Close the gear room in the side of a robot's wrist. The origin is the wrist's bend axis; x runs toward the tool, z up.

The room opens in a flat milled face. The opening is the outline round two circles of 29 mm radius, at (0, 0) and (44.6, -6.3), with a small grease pocket that reaches x = 67, z = 29. The face is round at the back, with a radius of 51 mm, and narrows to z = -44 and +38 at x = 78.5, where a housing rises. The aluminium round the opening may be used to a depth of 12 mm, save in two places: a grease outlet 10 mm wide runs up from the opening at x = 0, 5 mm under the face, and a bore of 20 mm radius round (89.1, -12.5) ends 7 mm under it.

The gears and their shafts stay 7.5 mm below the face. A moving cable sleeve passes 11 mm above it. The lid keeps grease in and spatter out and bears no other load. It comes off when the gears need attention. We build 1,500 wrists a year.

Only a flat, tight cover is wanted, and hot spatter speaks against a thin plastic one. A 2 mm sheet of DC01, laser cut and powder coated, does it and needs no tool of its own.

The outline follows the face a little inside its edge: 48 mm radius at the back, and straight sides to x = 78, half a millimetre short of the housing. At the back that leaves 48 - 29 = 19 mm of contact, wide enough for liquid gasket and a row of screws. At the front the opening reaches x = 44.6 + 29 = 73.6, which leaves only 78 - 73.6 = 4.4 mm. That takes a bead of gasket but no screw, so the front screws stand above and below it. The narrowest land, 3.4 mm, lies between the opening and the hole at (70, -29); the bead must run unbroken there.

Seven 3.4 mm holes take M3 screws. They stand in the metal between opening and edge, clear of the grease outlet and the bore, at most 53 mm apart, so the sheet is pressed down all the way round. Low button heads on 2 mm of sheet stay clear of the cable sleeve. The lid is flat on both sides, so the gears keep their 7.5 mm.

The model, in build123d:

```python
"""Wrist lid, drawn flat: x runs toward the tool, and y is the wrist's z, up. The side at z = 2 lies on the wrist's face."""

import math
from build123d import *

CLEAR = {3: 3.4, 4: 4.5, 5: 5.5, 6: 6.6, 8: 9, 10: 11, 16: 18}


def polar(r, angle, about=(0, 0)):
    return about[0] + r * math.cos(math.radians(angle)), about[1] + r * math.sin(math.radians(angle))


LID_T = 2
WRIST_LID, WRIST_LID_SPOTS = [(0, 0, 48), (74, -39, 4), (74, 32, 4)], [(-40, 0), (-13, 38), (-13, -38), (40, 34), (34, -40), (73, 14), (70, -29)]


def direction(face):
    return Vector(*[(face[1] == a) * (1 if face[0] == "+" else -1) for a in "XYZ"])


def point(face, spot, level):
    xyz = list(spot[:2])
    xyz.insert("XYZ".index(face[-1]), level)
    return Vector(*xyz)


def seat(face, spot=(0, 0), level=0, spin=0):
    """A place on a face, with z looking out of it."""
    return Plane(point(face, spot, level), (0, 1, 0) if face[1] == "X" else (1, 0, 0), direction(face)).location * Rot(0, 0, spin)


def arcs(outline, inset=0):
    """Start, middle, end and radius of each bend of an outline."""
    rings = [(Vector(u, v), r - inset) for u, v, r in outline]
    normals = [math.atan2((b - a).Y, (b - a).X) - math.acos((ra - rb) / (b - a).length) for (a, ra), (b, rb) in zip(rings, rings[1:] + rings[:1])]
    out = []
    for (centre, r), before, after in zip(rings, normals[-1:] + normals[:-1], normals):
        turn = (after - before) % math.tau if r > 0 else -((before - after) % math.tau)
        out.append((*[polar(r, math.degrees(before + turn * f), tuple(centre)) for f in (0, 0.5, 1)], r))
    return out


def rim(outline, axis="Z", level=0, inset=0):
    if len(outline) == 1:
        return Wire.make_circle(outline[0][2] - inset, Plane(seat("+" + axis, outline[0], level, 250)))
    bends, edges = [(*[point(axis, p, level) for p in bend[:3]], bend[3]) for bend in arcs(outline, inset)], []
    for (start, middle, end, r), following in zip(bends, bends[1:] + bends[:1]):
        if abs(r) > 1e-6:
            edges.append(Edge.make_three_point_arc(start, middle, end))
        edges.append(Edge.make_line(end, following[0]))
    return Wire(edges)


def sketch(outline, axis="Z", level=0, inset=0):
    return Face(rim(outline, axis, level, inset))


def plate(outline, thickness, *holes):
    """Holes are given as (spots, diameter)."""
    with BuildPart() as piece:
        with BuildSketch():
            add(sketch(outline))
            for spots, d in holes:
                with Locations(*spots):
                    Circle(d / 2, mode=Mode.SUBTRACT)
        extrude(amount=thickness)
    return piece.part


result = plate(WRIST_LID, LID_T, (WRIST_LID_SPOTS, CLEAR[3]))
```
